A 250 mL waste bottle, 56 mm square, is slid in from the front of a blood analyser and must always stop in the same place. Take the bottle's centre as datum, y to the rear. The holder for it lies on a flat metal plate with M3 threads at (0,−15) and (0,20); a foot's screw may stand slightly proud at (−26,−28). A microtube 10.8 mm across hangs at (2,29), level with the bottle's neck, whose thread is 43 mm across, and the two must never touch. Free room runs from x −42 to 68 and y −50 to 53. The full bottle weighs about 0.3 kg, and drops of buffer and blood will fall here. Ten are needed a year.

The job is to stop the bottle, and the load is small. Ten a year don't pay for a mould, so the tray is sintered in PA12, which water and buffer don't harm. Blood is another matter: the raw sintered surface is porous and soaks it up, and no wiping gets it out again. So the tray is vapour-smoothed all over after sintering, which closes the pores, and it can then be wiped with disinfectant.

It is 76 mm wide and 10 mm high, with a 3 mm floor and 4 mm lips at both sides and the rear. The front is open, so the bottle slides in without being lifted over a lip. Between the side lips there are 68 mm, 6 mm to spare on each side.

The rear lip matters most. It stops the bottle's back at y = 28, and the neck then stays 29 − 21.5 − 5.4 = 2.1 mm from the microtube, wherever the bottle stands sideways.

Two countersunk M3 screws lie flush in the floor, so the bottle stands flat. A recess under the floor, 5 mm across and 1.2 mm deep, clears the foot's screw. With an open front the tray doesn't hold a spill; that is the price of easy loading.

CAD program (build123d, mm):

```python
"""Tray. The bottle's centre, the brief's datum, lies at WASTE_AT, and the tray's underside at z = 0."""

import math
from build123d import *

UP = (0, 0, 1)
DOWN = (0, 0, -1)
REAR = (0, 1, 0)
RIGHTWARD = (1, 0, 0)
HIGH = (Align.CENTER, Align.CENTER, Align.MAX)
CUT = Mode.SUBTRACT
CLEAR = {2: 2.2, 2.5: 2.7, 3: 3.2}
SINK = 2.24  # countersunk head, in thread diameters (ISO 10642)
CORNER = 7
BASE_INSET = 1
FEET = [(88, 12), (-93, 12), (-199, 22), (-199, 206), (86, 206)]
WASTE_AT = (-173, 50)
WASTE_W = 56
TRAY_H, TRAY_FLOOR, TRAY_LIP, TRAY_SCREWS = 10, 3, 4, [(-173, 35), (-173, 70)]
TRAY_X, TRAY_Y = (-211, -135), (4, WASTE_AT[1] + WASTE_W / 2 + TRAY_LIP)  # the rear lip stops the bottle clear of the microtube


def facing(x, y, z, way=UP):
    """A place whose z axis points along way."""
    return Location(Plane((x, y, z), RIGHTWARD if way[0] == 0 else REAR, way))


def spots(points, z, way=UP, about=(0, 0)):
    return [facing(about[0] + x, about[1] + y, z, way) for x, y in points]


def slab(xs, ys, zs, mode=Mode.ADD):
    with Locations((sum(xs) / 2, sum(ys) / 2, sum(zs) / 2)):
        Box(xs[1] - xs[0], ys[1] - ys[0], zs[1] - zs[0], mode=mode)


def patch(xs, ys, radius=0, mode=Mode.ADD):
    with Locations((sum(xs) / 2, sum(ys) / 2)):
        if radius:
            RectangleRounded(xs[1] - xs[0], ys[1] - ys[0], radius, mode=mode)
        else:
            Rectangle(xs[1] - xs[0], ys[1] - ys[0], mode=mode)


def drill(d, depth, places):
    with Locations(*places):
        Cylinder(d / 2, depth, align=HIGH, mode=CUT)


def cone_mouth(d, mouth, places):
    with Locations(*places):
        Cone(d / 2, mouth / 2, (mouth - d) / 2, align=HIGH, mode=CUT)


def countersink(size, depth, places):
    drill(CLEAR[size], depth, places)
    cone_mouth(CLEAR[size], SINK * size, places)


def corners(sketch, *points):
    return [v for v in sketch.vertices() if any(math.dist((v.X, v.Y), p) < 0.01 for p in points)]


with BuildPart() as tray:  # sintered in PA12, then vapour-smoothed all over, so that blood wipes off
    with BuildSketch() as outline:
        patch(TRAY_X, TRAY_Y)
        fillet(corners(outline, (TRAY_X[1], TRAY_Y[0])), CORNER - BASE_INSET)
        fillet(corners(outline, (TRAY_X[0], TRAY_Y[0])), 2)
    extrude(amount=TRAY_H)
    slab((TRAY_X[0] + TRAY_LIP, TRAY_X[1] - TRAY_LIP), (TRAY_Y[0], TRAY_Y[1] - TRAY_LIP), (TRAY_FLOOR, TRAY_H), CUT)
    countersink(3, TRAY_FLOOR, spots(TRAY_SCREWS, TRAY_FLOOR))
    drill(5, 1.2, spots([FEET[2]], 0, DOWN))  # room for the tip of the foot's screw

result = tray.part
```
